A varnished circuit board stands upright on a steel wall inside a cleaning robot, under tanks and hose joints that may drip. It needs a cover that sheds water and still lets the board breathe.

Take the board's centre on the wall as datum. The board is 150 mm high and 110 mm wide, and its face stands 7.6 mm off the wall. Cables up to 7 mm thick leave its plugs, bend within 26 mm and run out downward. The wall has M4 threads 75 mm to the left and right of the centre. A strip of foam, squeezed to 2 mm, will close the joint between cover and wall above the board. There is no load but the cover's own weight. Technicians take it off to reach the plugs. Make 300 a year.

Water comes from above, and cables and cool air from below, so the cover is a hat section with an open bottom and a roof on top. I laser-cut and bend it from 1.5 mm aluminium 5052, which bears damp without a coat.

Inside it is 124 mm wide, 7 mm more than the board on each side, and 46 mm deep. The cables need 7.6 + 26 + 3.5 = 37 mm of that. The feet have 4.5 mm holes for the two wall screws.

The roof is a tab of the front panel, folded back to the wall. It stands 10.5 mm above the top edges of the sides, so warm air leaves under the eaves. At 142 mm it overhangs the 127 mm body by 7.5 mm on each side, and drips fall clear of the gaps. A 12 mm lip at its rear turns up along the wall and presses the foam.

CAD program (CadQuery, mm):

```python
"""Board cover. Its roof sheds what drips from above; air and cables come in from below. x is up."""

import cadquery as cq

SIDES = (-1, 1)  # right, left
BOARD_COVER, BOARD_COVER_T, BOARD_COVER_SCREW = (124, 160, 46), 1.5, 75
BOARD_VENT, ROOF_SEAL, ROOF_GAP = 9, (12, 142, 2), 2  # from the top edges of the sides to the roof's bend, whose inside radius adds 1.5 to the gap under the eaves; the foam strip behind the roof, and what that is squeezed to


def fold(plane, start, bend, height, low, foot, width, t):
    """A sheet that runs out from start at height, bends down at bend, and ends in a foot that stands on low. Inside radii are t."""
    end = bend + 3 * t + foot
    return (
        cq.Workplane(plane)
        .moveTo(start, height + t)
        .lineTo(bend, height + t)
        .tangentArcPoint((bend + 2 * t, height - t), relative=False)
        .lineTo(bend + 2 * t, low + 2 * t)
        .tangentArcPoint((bend + 3 * t, low + t), relative=False)
        .lineTo(end, low + t)
        .lineTo(end, low)
        .lineTo(bend + 3 * t, low)
        .tangentArcPoint((bend + t, low + 2 * t), relative=False)
        .lineTo(bend + t, height - t)
        .tangentArcPoint((bend, height), relative=False)
        .lineTo(start, height)
        .close()
        .extrude(width / 2, both=True)
    )


(width, length, depth), t, (lip, eaves, _) = BOARD_COVER, BOARD_COVER_T, ROOF_SEAL

# a hat section along x
side = fold("YZ", 0, width / 2 - t, depth, 0, 17, length, t).edges("|Z and >Y").fillet(4)
hat = side.union(side.mirror("XZ"))

# the roof, as wide as the eaves below its bend only
roof = fold("XZ", length / 2, length / 2 + BOARD_VENT, depth, ROOF_GAP, lip, eaves, t).edges("|Z and >X").fillet(2)
beside = (
    cq.Workplane("XY", origin=(length / 2 + BOARD_VENT, 0, depth - t))
    .pushPoints([(0, s * (width / 2 - t + 10)) for s in SIDES])
    .box(40, 20, 10, centered=(True, True, False))
)
roof = roof.cut(beside)

screws = (
    cq.Workplane("XY")
    .pushPoints([(0, s * BOARD_COVER_SCREW) for s in SIDES])
    .circle(4.5 / 2)
    .extrude(t)
)

result = hat.union(roof).cut(screws)
```
